- First link of a folding guide that hangs under a coil housing and follows a finger.
- Datum: upper pivot, guide folded. The knee axis is 37.7 mm ahead and 8.0 mm below.
- Upper pivot: 2 mm pin and two flanged bearings 2 × 6 × 2.3 (flange 7.5 × 0.6), between bosses 7.6 mm apart.
- Knee: 2 mm pin and two flanged bearings 2 × 5 × 1.5 (flange 6.1 × 0.5).
- The housing begins 4.5 mm ahead of the pivot; its underside is 4 mm below it. A slot for the link, 8.2 mm wide, cuts into its wall: 5 mm in radius about the pivot, then sloping down and forward at 65°, to 6.2 mm ahead of the pivot at the underside. Folded, the link is held between ribs 4.5 mm below the pivot and a flat 11.5 mm below it.
- Swing: 65° at the upper pivot, 125° at the knee.
- Load: up to 0.47 N m of sideways tilt.
- A camera should see past it.
- 50 needed yearly.

A straight link between these pivots would run through the housing. This one runs 8.8 mm steeply down from the pivot, turns by 65° and runs 34 mm flat below the housing. The flat leg is 7 mm wide and just fills the space between ribs and flat, so it is also the folded stop.

It is laser-cut from clear acrylic. The thickness follows from the fork: 7.6 mm less two 0.6 mm flanges and 0.2 mm of play on each side leaves 6 mm. That sets the upper bearings 4.9 mm apart, which gives them their hold against tilt.

The eyes widen to 9.4 and 9 mm, with 1.7 and 2 mm of wall round the bearings. Through the upper eye the section is 3.4 × 6 mm, and 470 N mm gives at most 470/20.5 = 23 MPa, against about 70 at break. A laser's taper would spoil a press fit, so both seats are reamed, to 5.99 and 4.99 mm, with 0.15 mm chamfers at their mouths.

CAD program (build123d, mm):

```python
"""Upper link, lying flat: the upper pivot's axis is z, ahead is -x, and up is y."""

import math
from build123d import *

UPPER_T = 6
PRESS = 0.01  # a reamed hole under its bearing
BEARING_D = 5
PIVOT_D = 6
LINK_SEAT, PIVOT_SEAT = BEARING_D - PRESS, PIVOT_D - PRESS
LINK_W, LINK_EYE, LINK_BEND = 7, 4.5, 65
UPPER_EYE = 4.7
UPPER_LEG = 34
SHORT_LEG = 8.8
LINK_NOSE = 2


def step(point, length, angle):
    return point[0] + length * math.cos(math.radians(angle)), point[1] + length * math.sin(math.radians(angle))


def tangent(a, b):
    """Heading and length of the straight from one round (x, y, radius) to the next; a negative radius is passed clockwise."""
    dx, dy, dr = (q - p for p, q in zip(a, b))
    length = math.sqrt(dx * dx + dy * dy - dr * dr)
    return math.degrees(math.atan2(dy, dx) - math.atan2(dr, length)), length


UPPER_ELBOW = step((0, 0), SHORT_LEG, 180 + LINK_BEND)
KNEE = step(UPPER_ELBOW, UPPER_LEG, 180)


def outline_round(rounds):
    """The face inside a taut line about these rounds, taken anticlockwise."""
    headings = [tangent(a, b)[0] for a, b in zip(rounds, rounds[1:] + rounds[:1])]
    with BuildSketch() as sketch:
        with BuildLine():
            for k, (x, y, r) in enumerate(rounds):
                following = rounds[(k + 1) % len(rounds)]
                CenterArc((x, y), r, headings[k - 1] - 90, (headings[k] - headings[k - 1]) % 360)
                Line(step((x, y), r, headings[k] - 90), step(following, following[2], headings[k] - 90))
        make_face()
    return sketch.sketch


def link_outline(start, elbow, end, eye=LINK_EYE, nose=None):
    with BuildSketch() as sketch:
        for a, b in ((start, elbow), (elbow, end)):
            SlotCenterPoint(((a[0] + b[0]) / 2, (a[1] + b[1]) / 2), b, LINK_W)
        for centre, radius in ((start, eye), (end, LINK_EYE)):
            with Locations(centre):
                Circle(radius)
        if nose:
            add(outline_round([(*start, LINK_EYE), (*nose, LINK_NOSE)]))
    return sketch.sketch


UPPER_HOLES = [((0, 0), PIVOT_SEAT), (KNEE, LINK_SEAT)]
LINK_MOUTH = 0.15
outline = link_outline((0, 0), UPPER_ELBOW, KNEE, UPPER_EYE)
thick = UPPER_T
holes = UPPER_HOLES

with BuildPart() as plate:
    extrude(outline, amount=thick, dir=(0, 0, 1))
    with BuildSketch():
        for centre, d in holes:
            with Locations(centre):
                Circle(d / 2)
    extrude(amount=thick, mode=Mode.SUBTRACT)
    chamfer([e for face in plate.faces().filter_by(Axis.Z) for wire in face.inner_wires() for e in wire.edges()], LINK_MOUTH)

result = plate.part
```
